A suction cup hangs on a sprung stem, and this part passes the spring's force to the nut at the stem's top. Measured upward from the shoulder where the 15.9 mm rod steps down to an M14 thread, the spring's upper end lies at 4 mm and the nut, 22 mm across flats, bears at 7 mm. The spring is 28.4 mm outside and 19.8 mm inside, and must stay centred.

After 22 mm of downward travel the part has to land on a loose sleeve round the rod, 19.05 mm outside and 16.65 mm inside. The spring then pushes with about 820 N, and a proof load of 1.23 kN puts the rest on the sleeve. The lifter needs eight, so 1,600 a year.

Three contacts at different heights call for a stepped ring rather than a flat washer. It is turned from free-cutting steel and parted off in one chucking, a quick job at 1,600 a year.

The 28 mm rim, 3 mm thick, covers all but the outer 0.2 mm of the spring's end. Below it a 19.4 mm pilot, 4 mm long, enters the spring with 0.2 mm all round and seats on the stem's shoulder, so the nut can be tightened to 25 N m without changing the spring's length. The spring's wire runs at about 12 mm radius and the nut's flats reach 11 mm, so the rim is hardly bent.

The bore is 14.29 mm: it passes the thread, yet leaves a 0.8 mm ring of contact on the shoulder. That is only 38 mm², which limits the nut's torque: 25 N m clamps with about 9 kN, seven times the proof load, and presses the ring at 230 MPa, but 100 N m would bring over 900 MPa and crush it. The pilot's end face, 18.4 mm across, also lands on the sleeve, so it is the solid stop. A 0.5 mm chamfer leads it into the spring.

The part in CadQuery (millimetres):

```python
"""Top washer. From the face that the spring bears on."""

import cadquery as cq

TOP_WASHER_D = 28
TOP_WASHER_T = 3
TOP_WASHER_BORE = 14.29
SPRING_PILOT = (19.4, 4)  # (diameter, length) under the top washer: it centres the spring and seats on the stem's shoulder

bore, pilot, foot, rim = TOP_WASHER_BORE / 2, SPRING_PILOT[0] / 2, -SPRING_PILOT[1], TOP_WASHER_D / 2

# (radius, height) corners of a piece that is round about Z.
result = (
    cq.Workplane("XZ")
    .polyline([(bore, foot), (pilot - 0.5, foot), (pilot, foot + 0.5), (pilot, 0), (rim, 0), (rim, TOP_WASHER_T), (bore, TOP_WASHER_T)])
    .close()
    .revolve(360, (0, 0, 0), (0, 1, 0))
)
```
